Each of two wrist motors on a robot drives its axis through a toothed belt, HTD 8M and 20 mm wide, and this is the pulley on the motor; at two per robot we need 600 a year. From the motor's flange, its 19 mm shaft is free from 13 to 36 mm, with a 6 mm key 17 mm long that stands 2.5 mm proud, a mounting plate reaches up to 9.5 mm, and the cover's inside lies at 38.7 mm. The motor gives 19.1 N m at peak and runs at about 3,100 rpm, the reduction calls for 22 teeth, and the driven pulley guides the belt's outer edge with its own flange.

Twenty-two teeth at 8 mm pitch give a pitch diameter of 56 mm, so 19.1 N m pulls the belt with about 680 N. The key presses on its slot with roughly 47 MPa at that torque. C45 takes this unhardened.

The blank is turned to 54.64 mm, the grooves are milled, and the keyway is broached. It is 23.5 mm wide and fills the shaft from its shoulder, leaving about 2 mm to the cover.

Only the motor side has a flange, 1.5 mm thick. The driven pulley guards the other edge, so the belt slides on from outside, and the 22 mm of toothed width leaves it 2 mm of room.

An M5 set screw opposite the key stops the pulley from creeping off. Its thread starts in the bottom of a groove, and a 10 mm screw sinks about 4 mm below it, clear of the belt.

The model, in CadQuery:

```python
"""Motor pulley. z = 0 is the shaft's shoulder, 13 mm from the motor's flange, and z points away from the motor."""

import math
import cadquery as cq

KEY_SHAFT, KEY_WIDTH, KEY_PROUD = 19, 6, 2.5  # DIN 6885
KEY_ROOM = 0.3
BELT_PITCH = 8
PITCH_LINE = 0.69
MOTOR_TEETH = 22
PULLEY_WIDE, PULLEY_FLANGE, GROOVE_D, GROOVE_DEEP = 23.5, 1.5, 5.2, 3.5
EDGE = 0.4


def pitch_d(teeth):
    return teeth * BELT_PITCH / math.pi


def pulley_d(teeth):
    return round(pitch_d(teeth) - 2 * PITCH_LINE, 2)


def pulley_lock(teeth):
    """The set screw's thread, in the groove opposite the key."""
    return (
        cq.Workplane("YZ", origin=(-pulley_d(teeth) / 2, 0, PULLEY_WIDE / 2))
        .circle(5 / 2)
        .extrude(pulley_d(teeth) / 2 - 8)
    )


teeth = MOTOR_TEETH

grooves = (
    cq.Workplane("XY", origin=(0, 0, PULLEY_FLANGE))
    .polarArray(pulley_d(teeth) / 2 - GROOVE_DEEP + GROOVE_D / 2 + 2, 0, 360, teeth)
    .slot2D(4 + GROOVE_D, GROOVE_D)
    .extrude(PULLEY_WIDE)
)

keyway = cq.Workplane("XY").box(
    KEY_SHAFT / 2 + KEY_PROUD + KEY_ROOM, KEY_WIDTH, PULLEY_WIDE, centered=(False, True, False)
)

wheel = (
    cq.Workplane("XY")
    .circle((pulley_d(teeth) + 7) / 2)
    .extrude(PULLEY_FLANGE)
    .edges("%CIRCLE")
    .chamfer(EDGE)
    .faces(">Z")
    .workplane()
    .circle(pulley_d(teeth) / 2)
    .extrude(PULLEY_WIDE - PULLEY_FLANGE)
    .faces(">Z")
    .workplane()
    .hole(KEY_SHAFT)
    .faces(">Z")
    .edges()
    .chamfer(EDGE)
    .faces("<Z")
    .edges(cq.selectors.RadiusNthSelector(0))
    .chamfer(EDGE)
    .cut(grooves)
    .cut(keyway)
    .cut(pulley_lock(teeth))
)

result = wheel
```
